- Closes the front of a hand lamp's handle and carries its control board.
- Datum: the panel's lower end on the centre line, depths from its outer face.
- The two handle halves leave an opening 16.8 wide and 51.7 high. Behind its side edges, from 16 to 49 up, runs a groove 1.2 deep. Two lugs behind it, centred 19 and 46 up, leave 1.2 front to back for what sits in it.
- Board: front face 9.2 deep, with 2.2 mm holes 3 and 48.2 up.
- Push button: 12.4 mm across, centred 33.5 up, with a 15 mm flange behind the panel.
- USB-C socket: centred 17 up, long side upright, its mouth 2.7 deep. Plug bodies up to 12.35 × 6.5 mm must enter.
- Port cover: 10 × 20 mm, centred 15 up, held by a 2 mm stem 7.8 up.
- Charge lights need a window about 43.6 up.
- Thumb presses of a few newtons, dust, 100,000 a year.

Everything the user touches on the front lines up through this piece, so I let it carry the board as well. Button, switch, port and socket then keep their places whatever the handle halves do.

It is injection moulded in PC-ABS, 2.5 mm thick, and all openings and bosses lie along one pull. A 1 mm flange stands out 1.2 mm on each side and sits in the handle's groove, so the panel needs no screws of its own. The gate is on that flange, out of sight.

Two 4.4 mm bosses, 6.7 mm tall, hold the board at its depth. Their 1.6 mm pilots run 0.8 mm into the panel and leave at least 1.7 mm of face unbroken.

The port is 13 × 7 mm, which lets the plug's body in so that it can seat fully. Round it a recess 0.7 mm deep takes the cover. The button's hole is 12.8 mm, 0.2 mm clear all round. A low brow crosses the top.

CAD program (FreeCAD, mm):

```python
"""Front panel, placed as in the lamp: z is up, with the panel's lower end at z = 105.
Its outer face lies at x = -14.8 and looks toward -x."""

import math

import FreeCAD as App
import Part
from FreeCAD import Vector

RIB_DRAFT = 0.6
PILOT_D = 1.6
BOSS_D = 4.4
PANEL_FACE, PANEL_THICK, FLANGE_THICK = -14.8, 2.5, 1
PANEL = [(0, 105), (3.5, 105.3), (8.3, 116), (8.3, 156.2), (0, 156.5)]
PANEL_BACK = PANEL_FACE + PANEL_THICK
FLANGE = (-9.5, 9.5, 121, 154)
BROW = [(PANEL_FACE, 146), (-16.1, 155.3), (PANEL_FACE, 156.1)]
BUTTON_Z = 138.5
BUTTON_D = 12.4
PORT_Z, PORT, ANCHOR_Z, ANCHOR_D = 122, (7, 13), 112.8, 2  # room for a USB-C plug's body
WINDOW_Z, WINDOW = 148.6, (7, 2)
FLAP_Z = 120
FLAP = (10, 20)
FLAP_SUNK = 0.7
BOARD_X = -4.4
BOARD_THICK = 1.2
BOARD_SCREWS = (108, 153.2)
BOARD_TOP = BOARD_X - BOARD_THICK
FORWARD = Vector(-1, 0, 0)


def pad(size, z, radius, x, depth, grow=0):
    """A rounded rectangle on the centre line, at height z."""
    width, height = size[0] + 2 * grow, size[1] + 2 * grow
    box = Part.makeBox(
        depth, width, height, Vector(x - depth, -width / 2, z - height / 2)
    )
    edges = [e for e in box.Edges if abs(e.tangentAt(e.FirstParameter).x) > 0.9]
    return box.makeFillet(radius + grow, edges)


def about_y(half):
    return half + [(-x, y) for x, y in half[::-1] if x]


def prism(points, direction):
    """The closed polygon through the points, extruded along direction."""
    return Part.Face(Part.makePolygon(points + points[:1])).extrude(direction)


def rod(diameter, z, x, depth):
    """A cylinder on the centre line, from x toward the front."""
    return Part.makeCylinder(diameter / 2, depth, Vector(x, 0, z), FORWARD)


y0, y1, z0, z1 = FLANGE

panel = prism(
    [Vector(PANEL_BACK, y, z) for y, z in about_y(PANEL)], FORWARD * PANEL_THICK
)
flange = Part.makeBox(
    FLANGE_THICK, y1 - y0, z1 - z0, Vector(PANEL_BACK - FLANGE_THICK, y0, z0)
)
brow = prism([Vector(x, -8, z) for x, z in BROW], Vector(0, 16, 0))

boss_length = BOARD_TOP - PANEL_BACK
boss_foot = BOSS_D / 2 + boss_length * math.tan(math.radians(RIB_DRAFT))
bosses = [
    Part.makeCone(BOSS_D / 2, boss_foot, boss_length, Vector(BOARD_TOP, 0, z), FORWARD)
    for z in BOARD_SCREWS
]
pilots = [rod(PILOT_D, z, BOARD_TOP, boss_length + 0.8) for z in BOARD_SCREWS]
button = rod(BUTTON_D + 0.4, BUTTON_Z, PANEL_BACK, 5)
anchor = rod(ANCHOR_D, ANCHOR_Z, PANEL_BACK, 5)

result = panel.fuse(flange).fuse(brow)
for boss in bosses:
    result = result.fuse(boss)
result = result.removeSplitter()

for tool in pilots + [
    button,
    anchor,
    pad(PORT, PORT_Z, 2, PANEL_BACK, 5),
    pad(WINDOW, WINDOW_Z, 0.8, PANEL_BACK, 5),
    pad(FLAP, FLAP_Z, 2.5, PANEL_FACE + FLAP_SUNK, 2, grow=0.2),
]:
    result = result.cut(tool)
result = result.removeSplitter()

Part.show(result)
```
